A cart's electronics case stands on its deck, partly under a robot arm's stand, and that end needs its own fixed lid. Measure from the deck, the case's rear wall and the near edge of its base, which is 217 mm wide. The rear wall ends in a lip 87.5 mm up, with M4 nuts 13 mm in and 49 and 197 mm across. A separate cover takes over 100 mm from the rear wall. Three 3 mm leads come up through a grommet for a 25 mm hole, 52 mm in and 177 mm across. The stand's lowest point there is 99 mm up, and one leg is 5 mm beyond the base's far side. The sides must be closed too. One a year, indoors.

Top and both sides have to close a case that the stand partly covers, so I make one channel that goes in under the stand from the open end. It is 5052 aluminium, 1.5 mm thick, laser-cut, folded twice and painted. 5052 takes the tight bends without cracking.

The channel is 223 mm wide outside. It passes the base with 1.6 mm on each side and still clears the stand's leg by 2 mm. Its sides are 88 mm deep and stop 1 mm above the deck. The top lies 89 mm up, which leaves 10 mm under the stand to lift the hood over the lip. It is 99.5 mm long, with a 0.5 mm gap to the next cover, so that one can lift off freely. Two 4.5 mm holes take the screws, and a 25 mm hole the grommet.

The part in CadQuery (millimetres):

```python
"""Case hood. The end of the case that lies under the arm's stand; z = 0 is its top face, 89 mm above the deck. The case's rear wall is at x = -160, the near edge of its base at y = -36.9."""

import cadquery as cq

FRAME_TOP = 389
THICK_SHEET = 1.5
CASE_X = (-160, 400)
CASE_Y = (-40, 183)
CASE_TOP = 478
CASE_SCREW_X, CASE_SCREW_Y = (CASE_X[0] + 13, CASE_X[1] - 13), (12, 160)
CASE_SEAM_X = -60
PC_HOLE = (-108, 140)  # in the hood
GROMMET = 25
CLEAR = {2: 2.4, 3: 3.4, 4: 4.5, 5: 5.5, 6: 6.6, 8: 9, 10: 11}

CASE_SCREWS = [(x, y) for x in CASE_SCREW_X for y in CASE_SCREW_Y]
CASE_DROP = FRAME_TOP + 1 - CASE_TOP


def case_block(inset, radius):
    """Block over the hood's length, set in from the case's sides and top, with its upper long edges rounded."""
    near, far = CASE_Y
    return (
        cq.Workplane("XY", origin=(CASE_X[0], near + inset, CASE_DROP))
        .box(CASE_SEAM_X - 0.5 - CASE_X[0], far - near - 2 * inset, -CASE_DROP - inset, centered=False)
        .edges("|X and >Z")
        .fillet(radius)
    )


# bent sheet with an inside radius of one thickness
hood = (
    case_block(0, 2 * THICK_SHEET)
    .cut(case_block(THICK_SHEET, THICK_SHEET))
    .copyWorkplane(cq.Workplane("XY"))
    .pushPoints(CASE_SCREWS[:2])
    .hole(CLEAR[4], THICK_SHEET)
    .copyWorkplane(cq.Workplane("XY"))
    .pushPoints([PC_HOLE])
    .hole(GROMMET, THICK_SHEET)
)

result = hood
```
